Inside a pool robot a light rod slides 8.6 mm to and fro, driven by a water-pushed panel outside. It crosses the pump's suction room, which is up to 0.04 bar below the pool. That suction must not act on the rod, or it would outweigh the panel's force.

Stations are from the robot's centre, with the rod out. The rod is 4 mm thick and 8.8 mm high from its tip at 55 mm, and 10.6 mm high from 133 to 149 mm. There a shoulder, 16 mm high, should stop it after 8.6 mm. A magnet in its tip is read from the side, through a case wall 11 mm from the rod's axis. The housing, of ASA, offers an 18 mm round boss that ends at 138.9 mm and can be bored to suit. Friction must be tiny; sand and pool water get in. We need 100,000 a year.

If the rod's whole path is open to the pool and closed to the suction room, there is no pressure across it and no need for a sliding seal. So this is a blind tube, closed at the inner end and open at the outer.

The bore's floor is at 45 mm; the rod's tip comes to 46.4 mm. The bore is 10.1 mm there and widens to about 11.9 mm at the mouth. That 0.55° lets the long core pin out of the mould, and it suits the rod, which is higher at its outer end. The rod touches only with its edges, and sand has room.

Walls are 1.3 mm, so the tube stays over 4 mm clear of the case. A flange 18 mm across and 1.5 mm thick seats on the boss, and its face at 140.4 mm is the rod's stop. It is injection moulded in ASA, to be solvent-cemented into the housing.

CAD program (CadQuery, mm):

```python
"""Rod sleeve."""

import math
import cadquery as cq

DRAFT = 1
PIVOT_Y = 139
PIVOT_Z = 194.5
FLAP_SWING = 8
ROD_Z = 134
BAR_Y = 155.5
ROD_WING = 149
ROD_TRAVEL = (BAR_Y - PIVOT_Y) * (1 - math.cos(math.radians(FLAP_SWING))) + (PIVOT_Z - ROD_Z) * math.sin(math.radians(FLAP_SWING))
SLEEVE_FLOOR, SLEEVE_BORE, SLEEVE_WALL, SLEEVE_DRAFT, SLEEVE_FLANGE, GUIDE_R = 45, 10.1, 1.3, 0.55, 1.5, 9
SLEEVE_MOUTH = ROD_WING - ROD_TRAVEL


def lean(height, draft=DRAFT):
    return abs(height) * math.tan(math.radians(draft))


def sleeve_r(station):
    """The bore of a rod's sleeve, which widens toward its mouth."""
    return SLEEVE_BORE / 2 + lean(station - SLEEVE_FLOOR, SLEEVE_DRAFT)


def make_rod_sleeve():
    tip, flange, r = SLEEVE_FLOOR - SLEEVE_WALL, SLEEVE_MOUTH - SLEEVE_FLANGE, SLEEVE_BORE / 2
    return (
        cq.Workplane("XZ")
        .polyline([
            (0, tip),
            (r + 0.5, tip),
            (r + SLEEVE_WALL, SLEEVE_FLOOR),
            (sleeve_r(flange) + SLEEVE_WALL, flange),
            (GUIDE_R, flange),
            (GUIDE_R, SLEEVE_MOUTH),
            (sleeve_r(SLEEVE_MOUTH) + 0.8, SLEEVE_MOUTH),
            (sleeve_r(SLEEVE_MOUTH - 1), SLEEVE_MOUTH - 1),
            (r, SLEEVE_FLOOR),
            (0, SLEEVE_FLOOR),
        ])
        .close()
        .revolve(360, (0, 0, 0), (0, 1, 0))
    )


result = make_rod_sleeve()
```
